This piece closes the lower end of a robot's camera mast, joins the mast to a gear case and holds the bearings of the lift screw. Heights are from the case's top face.

- **Case:** locating bore 36 mm, 8 mm deep; four M5 screws come up on a 46 mm circle and reach 8 mm above the face.
- **Mast:** tube 65 mm outside, 59 mm inside, its end at 8 mm; three 5.5 mm holes at 22 mm, spaced 120°.
- **Bearings:** two 6001 (28 mm outside, 8 mm wide) from 10 to 26 mm; above them a wave spring 5 mm high and a DIN 472 ring for a 28 mm bore.
- A 16.5 mm sleeve turns below the bearings.
- A cord holder stands on the top, at 35 mm.

The screw presses down with up to 600 N. If the head is blocked, screw and bearings must rise 3.8 mm freely. Indoors; 100 a year.

Spigot, tube plug and bearing seat share one axis, so I turn the foot from aluminium 6061, from both ends, then drill and tap it in a jig.

A 35.96 mm spigot, 4 mm long, centres the foot in the case. The 65 mm flange is 8 mm thick and carries the tube's end. Above it a 58.7 mm plug fills the tube for 27 mm, long enough for three radial M5 threads at 22 mm.

The bearing seat is 28.04 mm, a sliding fit, because the outer rings must rise when the screw does. They rest on a ledge between 22 and 28 mm diameter: 600 N on 236 mm² is 2.5 MPa. The 22 mm bore also clears the turning sleeve. A groove at 31 mm takes the ring over the wave spring.

The radial threads, tap drill included, end about 3 mm short of the bearing seat.

CAD program (build123d, mm):

```python
"""Tube foot."""

import math
from build123d import *

Z = Vector(0, 0, 1)
CUT = Mode.SUBTRACT
PITCH = {3: 0.5, 4: 0.7, 5: 0.8, 6: 1, 8: 1.25, 10: 1.5}  # ISO 261
THREAD_L = 10
TUBE_D = 65
TUBE_BORE = 59
FOOT_H, FOOT_LEDGE, FOOT_CIRCLE, FOOT_SCREW_H, LIFT_BEARINGS = 35, 8, 46, 22, (10, 18)
FLOAT_SPRING = (23, 27.6, 5)  # the screw and its bearings can rise 3.8 against this wave spring
FLOAT_SEAT = 28.04  # the outer rings of the 6001 bearings slide in it, greased
RADIAL = (90, 210, 330)
BEARINGS = {"625": (5, 8.5, 16, 5), "6001": (12, 17.1, 28, 8), "6004": (20, 27, 42, 12), "6805": (25, 28.8, 37, 7)}  # bore, inner ring, outside, width


def polar(centre, r, degrees):
    return centre[0] + r * math.cos(math.radians(degrees)), centre[1] + r * math.sin(math.radians(degrees))


def ring_of(diameter, count, start=45):
    return [polar((0, 0), diameter / 2, start + 360 * k / count) for k in range(count)]


def outward(degrees):
    return Vector(*polar((0, 0), 1, degrees))


def facing(origin, z_dir, x_dir=None):
    return Plane(origin, x_dir=x_dir, z_dir=z_dir).location


def rod(d, start, way, length, mode=Mode.ADD):
    """A cylinder that runs from start along way."""
    with Locations(facing(start, way)):
        Cylinder(d / 2, length, align=(Align.CENTER, Align.CENTER, Align.MIN), mode=mode)


def rods(d, points, z0, z1, mode=Mode.ADD):
    with Locations(*((x, y, (z0 + z1) / 2) for x, y in points)):
        Cylinder(d / 2, abs(z1 - z0), mode=mode)


def holes(d, points, z0, z1):
    rods(d, points, z0, z1, CUT)


def tapped(m, start, way, depth):
    """A blind thread, and its tap drill three pitches deeper."""
    rod(m, start, way, depth, CUT)
    rod(round(m - PITCH[m] + 0.001, 1), start, way, depth + 3 * PITCH[m], CUT)


def chamfered(profile):
    """The corners of a turned profile; a third number breaks that corner by so much."""
    points = []
    for before, here, after in zip([profile[-1], *profile], profile, [*profile[1:], profile[0]]):
        ends = (before, after) if len(here) > 2 else ()
        points += [tuple(h + (e - h) * here[2] / math.dist(end[:2], here[:2]) for h, e in zip(here[:2], end)) for end in ends] or [here]
    return points


def turned(profile, mode=Mode.ADD):
    """Revolves a profile of (radius, z) about z."""
    revolve(Plane.XZ * Face(Wire.make_polygon(chamfered(profile))), Axis.Z, mode=mode)


FOOT_SPIGOT = 36
FOOT_HOLES_AT = ring_of(FOOT_CIRCLE, 4)
FLOAT_Z = LIFT_BEARINGS[1] + BEARINGS["6001"][3]
FOOT_CLIP_Z = FLOAT_Z + FLOAT_SPRING[2]
FOOT_PROFILE = [(11, -4, 0.5), (FOOT_SPIGOT / 2 - 0.02, -4, 0.5), (FOOT_SPIGOT / 2 - 0.02, 0), (TUBE_D / 2, 0, 0.5), (TUBE_D / 2, FOOT_LEDGE), (TUBE_BORE / 2 - 0.15, FOOT_LEDGE),
                (TUBE_BORE / 2 - 0.15, FOOT_H, 1), (FLOAT_SEAT / 2, FOOT_H, 0.6), (FLOAT_SEAT / 2, LIFT_BEARINGS[0]), (11, LIFT_BEARINGS[0])]
FOOT_GROOVE = (29.4, FOOT_CLIP_Z, 1.3)  # for DIN 472 28

with BuildPart() as foot:
    turned(FOOT_PROFILE)
    holes(FOOT_GROOVE[0], [(0, 0)], FOOT_CLIP_Z, FOOT_CLIP_Z + FOOT_GROOVE[2])
    for x, y in FOOT_HOLES_AT:
        tapped(5, (x, y, 0), Z, THREAD_L)
    for angle in RADIAL:
        tapped(5, outward(angle) * TUBE_BORE / 2 + Z * FOOT_SCREW_H, -outward(angle), THREAD_L)

result = foot.part
```
